An exoskeleton's upper-arm cuff is a hard plastic shell. Something soft must lie between it and the wearer's arm, which is about 104 mm across and may be clothed.

- The shell's inside is a cylinder of 59 mm radius, 42 mm long along the arm.
- Angles count from the shell's middle. A strap slot begins 37° to each side and must stay open. It is 4 mm wide and 30 mm long. The shell runs on beyond it to 47.5°, and a strap 25 mm wide is looped round that end.
- At the middle, a metal plate of 10 × 26 mm lies 0.2 mm below the surface. The wearer must not feel it.
- The cuff presses fore and aft on the arm with up to 74 N in exercise and 237 N at the drive's peak, shared with the strap. A push on the elbow's end stops can bring 700 N for a moment.
- Sweat; worn for a whole session.
- 20 a year, two per exoskeleton.

The pad has to spread pressure and bend to a 59 mm radius. Felt does both without a mould. A flat strip is laser-cut and glued into the shell, so twenty a year need no cutting die.

It is 3 mm thick and as wide as the shell, 42 mm, so the hard inner face is covered right to both edges along the arm. It runs 47° to each side of the middle, about 94 mm round at half its thickness, and so ends 0.5 mm short of the shell. A window over each strap slot, from 35° to 41° and 34 mm long, keeps the slot open and leaves 4 mm of felt along each edge. The strap slots begin at 37°, so 2 mm of bare shell stays between slot and felt on the side towards the middle, and the strap can be threaded without catching the edge.

There is no opening over the metal plate: the felt runs straight across it. The ends are cut square.

A plain strip that stops at 35°, short of the slots, would leave the shell's ends hard. From 41° to 47.5°, about 7 mm round, only the strap would lie over the plastic, and 8.5 mm on each side of the strap would be bare, just where a fore-and-aft push bears on the arm. With the felt beyond the slots, the strap goes round shell and felt together. The strap's designer is asked to lead it so, 3 mm further in than on bare plastic, which takes about 6 mm more strap at each end of the shell.

CAD program (CadQuery, mm):

```python
"""Upper pad."""

import math

import cadquery as cq

CUFF_W = 42
CUFF_T = 6
UPPER_CUFF_FORM = dict(radius=65)
PAD_T, UPPER_PAD_SPAN = 3, 47
UPPER_PAD_WINDOWS, PAD_WINDOW_L = ((-41, -35), (35, 41)), 34  # they keep the strap slots open


def polar(radius, angle):
    return radius * math.cos(math.radians(angle)), radius * math.sin(math.radians(angle))


def sector(inner, outer, start, end):
    """Part of a ring about the origin."""
    middle = (start + end) / 2
    return (
        cq.Workplane("XY")
        .moveTo(*polar(inner, start))
        .lineTo(*polar(outer, start))
        .threePointArc(polar(outer, middle), polar(outer, end))
        .lineTo(*polar(inner, end))
        .threePointArc(polar(inner, middle), polar(inner, start))
        .close()
    )


UPPER_PAD = (UPPER_CUFF_FORM["radius"] - CUFF_T, UPPER_PAD_SPAN, CUFF_W, PAD_T)


def pad(radius, span, width, thickness, windows=()):
    felt = sector(radius - thickness, radius, -span, span).extrude(width / 2, both=True)
    for window in windows:
        felt = felt.cut(
            sector(radius - 2 * thickness, radius + thickness, *window).extrude(PAD_WINDOW_L / 2, both=True)
        )
    return felt


result = pad(*UPPER_PAD, UPPER_PAD_WINDOWS)
```
